- The level platform at the top of a robot's mast, on which a camera or another sensor head is bolted.
- Datum: the platform's centre, x across, y to the rear.
- Sensor heads: four M5 bolts on a 116 mm square, with nuts below. The usual camera has a round foot of 150 mm, with four ears 20 mm wide that reach out to the bolts; all of it should be covered underneath.
- Its cable gland hangs below the foot at x = -10.8, y = 50.9, and is 17.3 mm across its corners.
- Below: two upright steel cheeks, 3 mm thick, with outer faces at x = ±36, from y = -80 to 75. They join the platform permanently.
- Payload 5 kg, its centre 150 mm up, with jolts of 3 g: a moment of 22 N m.
- Outdoors; hands reach the edges. Yearly need: 60.

This stays a flat plate, because the cheeks below give it all the depth it needs. I cut it by laser from 3 mm S235, which welds directly to the steel cheeks.

The bolts stand 22 mm outside the cheeks. A moment of 22 N m puts 190 N on a pair of them, and bends the plate along the cheek with 4.2 N m. Each bolt's load spreads at 45° and so reaches only some 40 mm of the cheek. Over 80 mm for the pair that is 35 MPa, far below the 235 MPa at which S235 yields, so it needs neither ribs nor a folded rim.

The 166 mm square covers the 150 mm foot with 8 mm all round. The bolt holes are 5.5 mm. A 20 mm hole lets the gland pass with over 1 mm around its corners, so the camera can be lifted off with its gland in place.

Corners of 16 mm radius and tumbled edges are kind to hands, and hold the powder coat, which goes on after welding.

CAD program (CadQuery, mm):

```python
"""Camera plate."""

from math import cos, radians, sin
import cadquery as cq

HEAD_T = 3
PLATE = 166
PLATE_R = 16
CAMERA_BOLTS = 116
GLAND_R, GLAND_ANGLE = 52, 102  # the camera's gland: its distance from the plate's centre, and its angle from +x
CLEAR = {3: 3.4, 4: 4.5, 5: 5.5, 6: 6.6, 8: 9, 10: 11}


def polar(r, angle):
    return r * cos(radians(angle)), r * sin(radians(angle))


GLAND_AT = polar(GLAND_R, GLAND_ANGLE)

result = (
    cq.Workplane("XY")
    .rect(PLATE, PLATE)
    .extrude(HEAD_T)
    .edges("|Z")
    .fillet(PLATE_R)
    .faces(">Z")
    .workplane(origin=(0, 0, HEAD_T))
    .rarray(CAMERA_BOLTS, CAMERA_BOLTS, 2, 2)
    .hole(CLEAR[5])
    .faces(">Z")
    .workplane(origin=(0, 0, HEAD_T))
    .pushPoints([GLAND_AT])
    .hole(20)
)
```
